This part joins a robot's fixed base to the reducer on which the whole arm turns. Heights are from the base's top face, on the turning axis. Angles run anticlockwise, seen from above; both dowels lie at 0°, midway between two screws.

- Base: 680 bore; 32 M16 threads on a 724 circle; a 10 mm dowel at radius 362.
- Reducer: its fixed output, 400 across, sits at height 25; 18 M16 threads, 28 deep, on a 340 circle; a 10 mm dowel at radius 170. Screws enter from below.
- A cable tube, 100.1 across, is pressed into the centre. Oil round it must drain at radius 69, at 90°, through M16x1.5.
- The turntable's lower edge, radius 322 to 336, turns at height 107. Close the space below it.
- Underneath, a cable clamp's M10 stud sits at radius 225, at -128.5°.
- Provide a 6 mm gauge hole facing outward at -35°.
- Load: 44 kN m of tilt, 22 kN m of torque, 25 kN of weight.
- 150 a year, indoors.

Tilt governs: 44 kN m passes from a 340 circle out to one of 724, so the plate between them bends. Ductile iron, sand cast, gives a stiff plate and an upright collar in one piece, with no die to pay for.

The metal goes where it bends most. Under the reducer's screws the ring is 35 thick, thanks to a boss that reaches 10 below the base's face. Farther out the web is 24. The 35 also leaves a 60 mm screw 25 of thread in the reducer.

A 5 mm recess centres the reducer, and a 5 mm spigot, 679.7 across, centres the ring in the base. The reducer's dowel gets a radial slot, since the recess already locates it. With 100 kN a screw and a friction of 0.15, the inner joint holds 18 x 100 x 0.15 x 0.17 = 46 kN m against 22.

The collar, radius 329 to 340, stops at 102, 5 below the turntable, and takes the gauge hole. The collar's draft puts its face there up to 0.2 outside radius 340, and a cut from 340 would leave a thin skin over the hole, so the cut starts at radius 341 and goes 7 deep. Joint faces are milled; the web stays as cast.

The part in build123d (millimetres):

```python
"""Slew ring."""

import math
from functools import cache
from types import SimpleNamespace as Sizes
from typing import NamedTuple
from build123d import *

class Bolts(NamedTuple):
    """Socket screws in a pattern. Its plane is the joint face, with the heads one grip above it.
    slot: the side of that face, "over" or "under", that takes the last dowel in a radial slot; the dowel is pressed into the other side.
    coarse: its screw holes are of the coarse series."""
    spots: tuple
    d: int
    length: int
    grip: float
    dowels: tuple = ()
    slot: str = ""
    coarse: bool = False


def polar(radius, angle):
    return radius * math.cos(math.radians(angle)), radius * math.sin(math.radians(angle))


def ring_of(pcd, count, first=0.5):
    """Even spots on a pitch circle, the first so many pitches from +x."""
    return tuple(polar(pcd / 2, 360 * (k + first) / count) for k in range(count))


def corners(x, y):
    return (x, y), (-x, y), (-x, -y), (x, -y)


SHOULDER_X, SHOULDER_Z = 400, 840
ARM_LENGTH = 1350
FOREARM_RISE = 85
STOCK = 4  # left on cast faces and bores
DISC = 100  # the cutter that faces the back of a flange
LEAD_IN = 1
SLIP = -0.05
DOWEL_D, DOWEL_LENGTH = 10, 20
DOWEL_SLOT = (12, DOWEL_D - SLIP)  # long, wide: the spigot or the first dowel centres, and the dowel in the slot only clocks
GAUGE_HOLE = (6, 6)  # H7, and its depth
PITCH = {4: 0.7, 5: 0.8, 6: 1, 8: 1.25, 10: 1.5, 12: 1.75, 14: 2, 16: 2}
CLEARANCE = {4: 4.5, 5: 5.5, 6: 6.6, 8: 9, 10: 11, 12: 13.5, 14: 15.5, 16: 17.5}
COARSE_CLEARANCE = {8: 10}  # ISO 273 coarse: small screws in a piece that a spigot or dowels place
HEAD = {4: (7, 3), 5: (8.5, 4), 6: (10, 5), 8: (13, 6), 10: (16, 8), 12: (18, 10), 14: (21, 12), 16: (24, 14)}  # ISO 4762: head, key
PLUG = Sizes(d=16, pitch=1.5, length=12, collar=21, high=3, key=8, spot=26, stock=3, vent=(14, 8))  # DIN 908, on a spot face
J1 = Sizes(carrier=400, body=470, flange=544, pilot=470, nose=12, flange_z=(135, 170), case_end=190, ring_z=179, length=193, input=170, bore=112, ratio=42, stub=((170, 216),),
           case_bolts=Bolts(ring_of(510, 24), 16, 60, 35, ((255, 0),), "under"), carrier_bolts=Bolts(ring_of(340, 18), 16, 60, 35, ((170, 0),), "over"))
BASE = Sizes(side=970, corner=75, plate=40, foot=255, relief=8, cone=(440, 383), top=205, wall=16, ledge=(340, 32), anchor=28, anchors=((435, 420), (435, 350), (435, 280), (365, 420), (365, 350)))
RING = Sizes(d=760, thick=30, collar=(340, 329, 102), pilot=5, web=20, hub=220, flare=256, bore=100, drain=(0, -69))
RING_BOSS = Sizes(inner=140, high=J1.carrier_bolts.grip + RING.pilot - RING.thick)  # under the carrier's screws and edge, where the arm's tilt bends the ring most
RING_BOLTS = Bolts(ring_of(724, 32), 16, 55, RING.thick, ((362, 0),))
TABLE = Sizes(bottom=312, deck=(479, 495), near=-345, far=310, wall=20, crease=(487, 360, -318), boss=(284, -360, -304), housing=(504, 135, 280), tub=464, filler=(-150, -130))
DRUM = ((0, 495), (386, 495, 8), (386, 474, 10), (330, 385, 40), (322, 348, 14), (336, 334, 5), (336, 312), (0, 312))
ARM_GAUGE_PADS = ((250, -125, 20, 70, 22), (203, -315, ARM_LENGTH, 74, 96))  # x, y, z, high, wide
ELBOW = Sizes(rear=-285, front=351, ring=372, boss=412, face=-135, motor_y=165, motor_angle=204, wall=13, bulkhead=(-205, -193), plate=(236, 450, 20, 40), rim=18,
              gear_room=(66, 82, 124), ports=(138, 150, 34), plugs=((160, 84), (-160, 84)))  # gear room: its floor from y, to y, and its width; its ports: y, reach and boss
ROOT = Sizes(x=435, d=320, thick=40, pilot=6, recess=240, bore=62)
WRIST = Sizes(rear=-287, flange=(242, 31), neck=172, pilot=6, bore=120, room=116, near=-80, far=66, plate=(256, 20), flat=116, boss=(-165, 40, 120), boss_foot=(45, 97))
TILT = Sizes(ring=(330, 90, 135), box=124, room=80, barrel=(242, 246, 270), throat=96, plug=(197, 113), pad=(258, -128, 20, 52), low_pad=(-112, 126, 64))  # low pad: angle, reach, width
FLANGE = Sizes(d=280, thick=40, skirt=10, pilot=15, groove=(138, 174, 12), centring=(125, 8), pcd=250, holes=24, tap=12)
CLAMP = Sizes(bore=50, d=60, wide=22, high=50, stud=10, length=12, pad=36)
CLAMP_SPOTS = Sizes(ring=(-140, -176, -RING_BOSS.high), table=(72, 145, 760), arm=((-130, -126, 480), (-105, -208, 880)), elbow=(-215, -50, -172), deck=(58, 112, 555))
WAYS = {"+X": (1, 0, 0), "-X": (-1, 0, 0), "+Y": (0, 1, 0), "-Y": (0, -1, 0), "+Z": (0, 0, 1), "-Z": (0, 0, -1)}


def facing(way, x=0, y=0, z=0):
    """The plane through a point that looks that way."""
    return Plane((x, y, z), (0, 0, 1) if "X" in way else (1, 0, 0), WAYS[way])


def flipped(plane):
    return Plane(plane.origin, plane.x_dir, -plane.z_dir)


def outline(points, plane=Plane.XY):
    """A face inside corners (x, y) or (x, y, radius)."""
    flat, path = [Vector(p[0], p[1]) for p in points], []
    for k, point in enumerate(points):
        back, on = ((flat[j % len(flat)] - flat[k]).normalized() for j in (k - 1, k + 1))
        half = math.radians(back.get_angle(on)) / 2
        if len(point) > 2:
            run, rise = point[2] / math.tan(half), point[2] / math.sin(half) - point[2]
            path.append((flat[k] + back * run, flat[k] + (back + on).normalized() * rise, flat[k] + on * run))
        else:
            path.append((flat[k],))
    edges = []
    for here, following in zip(path, path[1:] + path[:1]):
        edges += [Edge.make_three_point_arc(*here)] if len(here) > 1 else []
        edges.append(Edge.make_line(here[-1], following[0]))
    return plane * Face(Wire(edges))


def spun(plane, points, mode=Mode.ADD):
    """Revolves (radius, height) corners about the plane's normal."""
    revolve(outline(points, Plane(plane.origin, plane.x_dir, -plane.y_dir)), Axis(plane.origin, plane.z_dir), mode=mode)


def boss(plane, d, depth, edge=0, mode=Mode.ADD):
    """A round boss whose top lies in the plane."""
    spun(plane, ((0, 0), (d / 2, 0, edge) if edge else (d / 2, 0), (d / 2, -depth), (0, -depth)), mode)


class Cut(NamedTuple):
    """A machined feature; the plane's normal points at the tool.
    face: all above the plane, depth high; pad: the same over a rectangle, d by inner; back: all under it; seat: a bore with a lead-in; groove: a ring pocket;
    drill: through; sink: a counterbore; spot: a spot face; tap, ream: blind, or through; gauge: reamed down to the drill's point; slot: blind, d by inner, pointing at the plane's origin."""
    kind: str
    plane: Plane
    d: float
    depth: float = STOCK + 1
    spots: tuple = ((0, 0),)
    inner: float = 0
    through: bool = False
    pitch: float = 0
    arc: float = 360


def pilot_hole(cut):
    """Diameter and full depth of the drill that goes before a tap or a reamer."""
    pitch = cut.pitch or PITCH.get(cut.d)
    return (round(cut.d - pitch, 2), cut.depth + 2 * pitch) if cut.kind == "tap" else (cut.d - 0.2, cut.depth + 1)


def cut_profile(cut):
    r, h, inner = cut.d / 2, cut.depth, cut.inner / 2
    if cut.kind == "face":
        return (inner, 0), (r, 0), (r, h), (inner, h)
    if cut.kind == "seat":
        return (0, 0), (r + LEAD_IN, 0), (r, -LEAD_IN), (r, -h), (0, -h)
    if cut.kind == "gauge":
        return (0, 0), (r, 0), (r, -h), (0, -h - r / math.tan(math.radians(59)))
    if cut.kind in ("tap", "ream") and not cut.through:
        core, deep = pilot_hole(cut)
        return (0, 0), (r, 0), (r, -h), (core / 2, -h), (core / 2, -deep), (0, -deep - core / 2 / math.tan(math.radians(70)) * (core < 25))
    return (inner, 0), (r, 0), (r, -h), (inner, -h)


def machine(cuts):
    """Takes the machined features out of the part that is being built."""
    tools = []
    for cut in cuts:
        if cut.kind == "slot":
            with BuildSketch(cut.plane, mode=Mode.PRIVATE) as slots:
                for x, y in cut.spots:
                    with Locations((x, y)):
                        SlotOverall(cut.d, cut.inner, rotation=math.degrees(math.atan2(y, x)))
            tools += [Solid.extrude(face, -cut.plane.z_dir * cut.depth) for face in slots.sketch.faces()]
            continue
        if cut.kind == "pad":
            tool = Solid.extrude(outline(corners(cut.d / 2, cut.inner / 2)), (0, 0, cut.depth))
        else:
            tool = Rot(0, 0, -(cut.arc % 360) / 2) * Solid.revolve(outline(cut_profile(cut), Plane.XZ), cut.arc, Axis.Z)
        tools += [cut.plane.location * Pos(*spot) * tool for spot in cut.spots]
        if cut.arc < 360:  # the cutter runs out at both ends
            tools += [cut.plane.location * Pos(*polar((cut.inner + DISC) / 2 + 0.01, end * cut.arc / 2), -cut.depth) * Solid.make_cylinder(DISC / 2, cut.depth) for end in (1, -1)]
    if tools:
        add(tools, mode=Mode.SUBTRACT)


def dowel_holes(bolts, plane, side):
    depth, reamed = DOWEL_LENGTH / 2 + 1, len(bolts.dowels) - (bolts.slot == side)
    cuts = Cut("ream", plane, DOWEL_D, depth, bolts.dowels[:reamed]), Cut("slot", plane, DOWEL_SLOT[0], depth, bolts.dowels[reamed:], DOWEL_SLOT[1])
    return [cut for cut in cuts if cut.spots]


def turned_over(bolts):
    """The same pattern, as it lies on the flipped plane."""
    return bolts._replace(spots=tuple((x, -y) for x, y in bolts.spots), dowels=tuple((x, -y) for x, y in bolts.dowels))


def cleared(bolts, plane, thick=0, from_joint=False):
    """The screw holes, counterbores and dowel holes over a joint face."""
    thick, under, d = thick or bolts.grip, turned_over(bolts), (COARSE_CLEARANCE if bolts.coarse else CLEARANCE)[bolts.d]
    holes = Cut("drill", flipped(plane), d, thick, under.spots) if from_joint else Cut("drill", plane.offset(thick), d, thick, bolts.spots)
    sinks = [Cut("sink", plane.offset(thick), math.ceil(HEAD[bolts.d][0] + 1.5), thick - bolts.grip, bolts.spots)] if thick > bolts.grip else []
    return [holes, *sinks, *dowel_holes(under, flipped(plane), "over")]


def plug_ports(plane, depth, spots=((0, 0),)):
    return Cut("tap", plane, PLUG.d, depth, spots, through=True, pitch=PLUG.pitch)


def clamp_thread(plane, spots=((0, 0),)):
    return Cut("tap", plane, CLAMP.stud, CLAMP.length + 3, spots)


SLEW_MARK = -35
GAUGE_FACES = {
    "Slew ring": [Plane((*polar(RING.collar[0], SLEW_MARK), 64), z_dir=polar(1, SLEW_MARK))],
    "Turntable": [Plane((*polar(DRUM[-2][0], SLEW_MARK), TABLE.bottom + 10), z_dir=polar(1, SLEW_MARK)), facing("+X", SHOULDER_X + TABLE.boss[0] / 2, TABLE.boss[2] - 10, SHOULDER_Z)],
    "Lower arm": [facing("+X", *ARM_GAUGE_PADS[0][:2]), facing("+X", *ARM_GAUGE_PADS[1][:3])],
    "Elbow housing": [facing("+X", 301.5, -195), facing("-Z", ELBOW.front - 12, 0, FOREARM_RISE - ELBOW.ring / 2)],
    "Root ring": [facing("-X", -ROOT.d / 2, 0, ROOT.thick / 2).offset(0.5)],
    "Wrist body": [facing("+Z", 0, WRIST.far - 10, WRIST.plate[0] / 2)],
    "Tilt housing": [facing("+Z", 0, TILT.ring[1] + 22, TILT.ring[0] / 2), facing("-Y", *TILT.pad[:2])],
    "Tool flange": [facing("+Y", 0, FLANGE.d / 2, FLANGE.thick / 2)],
}


def gauge_holes(piece):
    return [Cut("gauge", face, *GAUGE_HOLE) for face in GAUGE_FACES[piece]]


@cache
def slew_ring_skin():
    with BuildPart() as skin:
        (outer, inner, high), top, low, sole = RING.collar, RING.thick + STOCK, -RING.pilot - STOCK, -RING_BOSS.high - STOCK
        spun(Plane.XY, ((0, -STOCK), (RING_BOSS.inner, -STOCK), (RING_BOSS.inner + RING_BOSS.high, sole), (RING.hub, sole), (RING.flare, -STOCK, 30),
                        (inner - 14, -STOCK), (inner - 10, low), (outer + STOCK, low), (outer + STOCK + 1, -STOCK), (RING.d / 2 + 0.4, -STOCK), (RING.d / 2 - 0.4, top),
                        (outer + 1, top), (outer - 1, high, 4), (inner, high, 4), (inner - 3, RING.web, 8), (RING.flare, RING.web, 30), (RING.hub, top), (0, top)))
    return skin.part


@cache
def slew_ring_room():
    with BuildPart() as room:
        boss(facing("+Z", z=RING.thick + STOCK), RING.bore - 2 * STOCK, RING.thick + 2 * STOCK)
    return room.part


def slew_ring_cuts():
    top, seat, under = facing("+Z", z=RING.thick), facing("+Z", z=RING.thick - RING.pilot), facing("-Z")
    return [Cut("face", under.offset(RING.pilot), 700, inner=620), Cut("face", under, RING.d + 4, RING.pilot + 1, inner=2 * BASE.ledge[0] + 6 * SLIP),
            Cut("face", under.offset(RING_BOSS.high), RING.hub + RING.flare, inner=2 * RING_BOSS.inner), Cut("face", under, 2 * (RING_BOSS.inner - STOCK), inner=84),
            Cut("face", top, RING.d + 4, inner=2 * RING.collar[0] + 8), Cut("face", top, RING.hub + RING.flare, inner=84), Cut("seat", top, J1.carrier, RING.pilot),
            Cut("seat", seat, RING.bore, RING.thick - RING.pilot + 1), *cleared(RING_BOLTS, Plane.XY, from_joint=True), *cleared(J1.carrier_bolts, flipped(seat)),
            plug_ports(under, RING.thick - RING.pilot, (RING.drain,)), clamp_thread(facing("-Z", *CLAMP_SPOTS.ring))]


skin = slew_ring_skin()
room = slew_ring_room()
# The collar's draft stands proud of its nominal radius at the gauge hole, so the cut starts 1 farther out
gauge = [cut._replace(plane=cut.plane.offset(1), depth=cut.depth + 1) for cut in gauge_holes("Slew ring")]
cuts = slew_ring_cuts() + gauge

with BuildPart() as casting:
    add(skin)
    add(room, mode=Mode.SUBTRACT)
    machine(cuts)

result = casting.part
```
